Four legs carry a litter box that weighs its cat. Each one leans outward by 10 degrees and enters an upright socket in the base; sizes are in mm from a datum on the socket's axis, 145 above the floor. The socket opens downward at -16, has a bore of 54.6 at -10 and 54.2 at +10, and ends in a cap square to the leg, 17 along its axis. Two windows, 11.4 and 15.4 wide, face each other across the bore, with undersides at +6.85. They stand square to the lean, centred 1.2 inward of the socket's axis; as one looks from the socket toward the foot, the narrow one is on the left. At the lower end a level load cell, 28 x 28, has its 2.5 thick frame's underside at -135, 23.8 out from the socket's axis; a 34 mm foot below it must touch nothing but the cell. The cell's lead, with its plug, runs up into the base. The worst leg bears about 110 N. Once wired, a leg is never taken out. 120,000 a year.

A leaning leg in an upright socket is awkward to mould as a solid plug, so I make a hollow ABS shank with 2.2 walls (1.85 at the open top, for the core's draft), tapering from 47.6 to 45, and give it two rings that lie level in the socket.

The rings are 54.35 and 53.9 across, 20 apart, with about 0.25 of play. The load stands 23.8 off the socket's axis: 110 N there is 2.6 N m, or 130 N on each ring. The leg's top edge bears on the cap.

Two snap arms, 10 and 14 wide, click into the windows, so a leg goes in one way only. Their ledges are square, because the leg stays in. Slides in the mould form rings and arms.

At the bottom a floor roofs the cell. Six ribs bear on its frame and locate it, and two hooks hold it in. The leg's rim ends 2 above the ground, clear of the foot. An 11 mm hole passes the lead.

The part in build123d (millimetres):

```python
"""Leg. The origin is the datum on the socket's axis; z runs up the leg's own axis, which leans 10 degrees from upright."""

import math
from build123d import *

def tan(angle):
    return math.tan(math.radians(angle))


def bearing(start, end):
    return math.degrees(math.atan2(end[1] - start[1], end[0] - start[0]))


WALL = 2.5  # the foot's floor, on which the cell's button stands
RIB = 1.6
DRAFT = 1
RIB_DRAFT, CORE_DRAFT, SHUT_OFF = 0.6, 0.55, 3
SIDES = (1, -1)
LEG_Z = 145
LEG_LEAN = 10
LEG_SOLE_D, LEG_D, LEG_WALL, LEG_TOP, LEG_NECK = 45, 47.6, 2.2, 17, -19
LEG_RINGS = ((-10, 54.35), (10, 53.9))  # height and diameter, level in the socket
LEG_ROOT = 0.8  # the fillet at the roots of the rings and the floor
LEG_ARMS, BARB_Z, BARB_R = (10, 14), 7, 27.8  # two widths, so that a leg goes in one way only
CELL_LEAD_HOLE = 11
SOLE_Z, LEG_FLOOR = 2, -126  # the leg's rim hangs this far over the ground; its floor roofs the load cell
FOOT_PAD_T = 2
CELL = 28
CELL_T = 2.5
CELL_HIGH = 8
CELL_Z = FOOT_PAD_T + WALL + CELL_HIGH - CELL_T
HOOK_W, HOOK_T, HOOK_BARB, CELL_RIB_X = 6, 1.6, 0.6, 8


def peg(at, d, z0, z1, draft=RIB_DRAFT):
    """A round boss or cored hole, d across at z0, that narrows toward z1 (or widens, with a negative draft)."""
    plane, high = Plane((*at, z0), z_dir=(0, 0, z1 - z0)), abs(z1 - z0)
    return Solid.make_cone(d / 2, d / 2 - high * tan(draft), high, plane) if draft else Solid.make_cylinder(d / 2, high, plane)


def outline(size, corner=0):
    """A rectangle with rounded corners; a corner of half its height makes it oblong."""
    with BuildSketch() as shape:
        if not corner:
            Rectangle(*size)
        elif corner > size[1] / 2 - 0.01:
            SlotOverall(*size)
        else:
            RectangleRounded(*size, corner)
    return shape.wire()


def grown(size, by):
    return (size[0] + 2 * by, size[1] + 2 * by)


def slab(at, size, z0, z1, draft=RIB_DRAFT, corner=0, turn=0):
    """A rib, pad or pocket of that size at z0, that narrows toward z1 (or widens, with a negative draft)."""
    lean = abs(z1 - z0) * tan(draft)
    ends = ((z0, outline(size, corner)), (z1, outline(grown(size, -lean), corner and corner - lean)))
    return Solid.make_loft([Location((*at, z), (0, 0, turn)) * wire for z, wire in ends], ruled=True)


def rib(start, end, z0, z1, thick=RIB):
    middle = ((start[0] + end[0]) / 2, (start[1] + end[1]) / 2)
    return slab(middle, (math.dist(start, end), thick), z0, z1, turn=bearing(start, end))


def block(x, y, z):
    """A plain box between the given pairs of coordinates."""
    return Solid.make_box(*(abs(b - a) for a, b in (x, y, z)), Plane((min(x), min(y), min(z))))


def lying(shape, z):
    """The edges that lie flat at that height."""
    return shape.edges().filter_by(lambda edge: all(abs((edge @ t).Z - z) < 1e-4 for t in (0, 0.3, 0.7)))


def eased(solid, z, radius):
    """A pad or pocket with its edges at that height rounded."""
    return solid.fillet(radius, lying(solid, z)) if radius else solid


def blended(body, other, radius, mode=Mode.ADD):
    """Two solids joined, or the second cut from the first, with a fillet where their skins meet."""
    with BuildPart() as both:
        add(body)
        add(other, mode=mode)
        fillet(both.edges(Select.NEW), radius)
    return both.part


LEG_TILT = Rot(0, -LEG_LEAN, 0)  # the foot stands out toward +x
LEG_SOLE = SOLE_Z - LEG_Z
FOOT_X = (LEG_Z - CELL_Z) * tan(LEG_LEAN)
CELL_IN_LEG = LEG_TILT.inverse() * Pos(FOOT_X, 0, CELL_Z - LEG_Z)  # it lies level
LEG_BORE = LEG_D - 2 * LEG_WALL + 2 * (LEG_TOP - LEG_NECK) * tan(CORE_DRAFT)  # at its mouth


def leg_bore(wall):
    floor = LEG_FLOOR + wall
    return peg((0, 0), LEG_BORE + 2 * (LEG_WALL - wall), LEG_TOP, LEG_NECK + 2, CORE_DRAFT).fuse(eased(peg((0, 0), LEG_D - 2 * wall + 4 * tan(CORE_DRAFT), LEG_NECK + 2, floor, 0.65), floor, LEG_ROOT))


def over_cell(z):
    """All that lies more than z above the underside of the cell's frame."""
    return CELL_IN_LEG * block((-40, 40), (-40, 40), (z, 40))


def hook_windows():
    low = CELL_IN_LEG.position.Z - 1
    return [slab((0, s * (CELL / 2 - 1.1)), (HOOK_W + 1, 2.5), low, LEG_FLOOR + LEG_WALL + 1, -SHUT_OFF) & over_cell(-0.1) for s in SIDES]


def cell_seat():
    """Six ribs that bear on the cell's frame and locate it, and two hooks that keep it in."""
    inner, wall, low = CELL / 2 - 2.4, LEG_SOLE_D / 2 - 1.2, CELL_IN_LEG.position.Z
    spans = [((s * inner, 0), (s * wall, 0)) for s in SIDES] + [((x, s * inner), (x, s * math.sqrt(wall**2 - x**2))) for x in (-CELL_RIB_X, CELL_RIB_X) for s in SIDES]
    room = CELL_IN_LEG * slab((0, 0), grown((CELL, CELL), 0.15), CELL_T, -10, -LEG_LEAN - DRAFT)
    ribs = [(rib(*span, LEG_FLOOR + 0.5, low - 8, 1.8) & over_cell(-1)) - room for span in spans]
    arms = [slab((0, s * (CELL / 2 + 0.2 + HOOK_T / 2)), (HOOK_W, HOOK_T), low - 2, LEG_FLOOR + 0.5, -SHUT_OFF - 0.5) for s in SIDES]
    barbs = [CELL_IN_LEG * slab((0, s * (CELL / 2 - HOOK_BARB + 1.1)), (HOOK_W - 0.6, 2.2), -0.1, -1.9, 25) for s in SIDES]
    return [*ribs, *arms, *barbs]


level, taper = LEG_TILT.inverse(), math.degrees(math.atan((LEG_D - LEG_SOLE_D) / 2 / (LEG_NECK - LEG_SOLE)))
with BuildPart() as leg:
    add(peg((0, 0), LEG_D, LEG_NECK, -160, taper) & level * block((-60, 90), (-60, 60), (LEG_SOLE, 60)))
    fillet(leg.faces().sort_by(Axis.Z)[0].edges(), 1.5)
    neck = peg((0, 0), LEG_D, LEG_NECK, LEG_TOP, 0)
    add(neck)
    faces = [Plane((0, 0, 0), x_dir=(-s, 0, 0), z_dir=(0, s, 0)) for s in SIDES]
    windows = [face * slab((0, 3.5), (wide + 3.4, 19), 18, 32, -2) for face, wide in zip(faces, LEG_ARMS)]
    for z, d in LEG_RINGS:
        guide = level * peg((0, 0), 2 * d - 74, z - 2.4, z - 1, -math.degrees(math.atan((74 - d) / 2 / 1.4))).fuse(peg((0, 0), d, z - 1, z + 1, 0), peg((0, 0), d, z + 1, z + 2.4, math.degrees(math.atan((74 - d) / 2 / 1.4))))
        guide = blended(neck, guide, LEG_ROOT)
        add(guide.cut(*(w.moved(Pos(0, 0, 5)) for w in windows)) if z > 0 else guide)
    add([w - face * slab((0, 1.2), (wide + 0.5, 20.4), 17, 33, 2) for w, face, wide in zip(windows, faces, LEG_ARMS)], mode=Mode.SUBTRACT)  # frees the two snap arms
    barb = level * peg((0, 0), 2 * BARB_R, BARB_Z, BARB_Z + 0.6, 0).fuse(peg((0, 0), 2 * BARB_R, BARB_Z + 0.6, BARB_Z + 3.4, 22))  # its ledge is square, for the leg is wired and stays in
    add([barb & face * slab((0, 8), (wide - 0.1, 14), 18, 32, 2) for face, wide in zip(faces, LEG_ARMS)])
    add([leg_bore(LEG_WALL), eased(peg((0, 0), LEG_SOLE_D - 2 * LEG_WALL - 0.5, LEG_FLOOR, -160, -CORE_DRAFT), LEG_FLOOR, LEG_ROOT)], mode=Mode.SUBTRACT)
    add(cell_seat())
    add([*hook_windows(), peg((0, 0), CELL_LEAD_HOLE, LEG_FLOOR, LEG_FLOOR + LEG_WALL, -DRAFT)], mode=Mode.SUBTRACT)

result = leg.part
```
